Between a track roller's bearing and the frame plate beside it there is a gap of 8.0 mm. One part has to fill it: it locates the bearing's inner ring and keeps mud from the seal.

Distances are from the bearing's outer face towards the plate:

- Axle: 20 mm, fixed, through to the plate at 8.0. The plate is clamped to the axle's end, and that clamp must not pass through the bearing. The plate's lower edge runs 15 mm below the axle's middle.
- Bearing 6204: the inner ring stands still and is about 28 mm across at its face; seal and outer ring turn with the roller.
- Roller: a dish of 80 mm diameter, with its floor at 1.0 and its rim at 5.0, turning at up to 420 rpm.
- Side thrust when the carrier skids round on one roller: 4.4 kN.
- Mud and water. 1,120 a year.

It is a spacer and a shield in one, turned from 6061-T6 bar and parted off. All its steps are round, so one turned piece replaces a ring and a washer.

The length is 7.9 mm in a gap of 8.0. That 0.1 mm of play leaves the plate's clamp on the axle and not on the bearing.

A nose 26 mm across and 2 mm long touches only the standing inner ring. The ring's own bore chamfer, 1 mm at least, leaves a contact from 22 to 26 mm across, which bears 4,400 / 151 = 29 MPa. Aluminium takes that easily. The 20.1 mm bore slides onto the axle by hand.

Behind the nose the part widens to a 78 mm disc, from 2.0 to 5.9 mm. It sits in the roller's dish with 1 mm round its edge and 1 mm to the floor, so mud must turn two corners to reach the seal. A 56 mm land rests on the frame plate and holds the disc 2 mm off it. The land's lowest 13 mm hang below the plate's edge, but the plate backs the whole width of the nose, which brings the thrust.

The part in build123d (millimetres):

```python
"""Wheel collar. Locates a bearing's inner ring and shields its seal from mud."""

from build123d import *

FRAME_HALF = 65
COLLAR_D = 78
B6204 = (20, 47, 14)  # bore, outside, width; sealed, with C4 clearance for the tight seat
WHEEL_SEAT = 43  # from the middle to each bearing
COLLAR_PLAY = 0.1


def outline(points, plane=Plane.XY):
    """A flat face through (u, v) corners; a third number rounds that corner, a negative one chamfers it."""
    with BuildSketch(plane) as face:
        Polygon(*[p[:2] for p in points], align=None)
        for u, v, size in (p for p in points if len(p) == 3 and p[2]):
            corner = face.vertices().sort_by_distance((u, v, 0))[0]
            fillet(corner, size) if size > 0 else chamfer(corner, -size)
    return face.sketch


def half_section(*points):
    """The (radius, z) outline of a turned piece."""
    return outline(points, Plane.XZ)


COLLAR_L = FRAME_HALF - WHEEL_SEAT - B6204[2] - COLLAR_PLAY

bore = B6204[0] / 2 + 0.05
with BuildPart() as collar:
    revolve(half_section((bore, 0, -0.5), (13, 0), (13, 2), (COLLAR_D / 2, 2, -0.5), (COLLAR_D / 2, COLLAR_L - 2, -0.5), (30, COLLAR_L - 2), (28, COLLAR_L), (bore, COLLAR_L)), Axis.Z)

result = collar.part
```
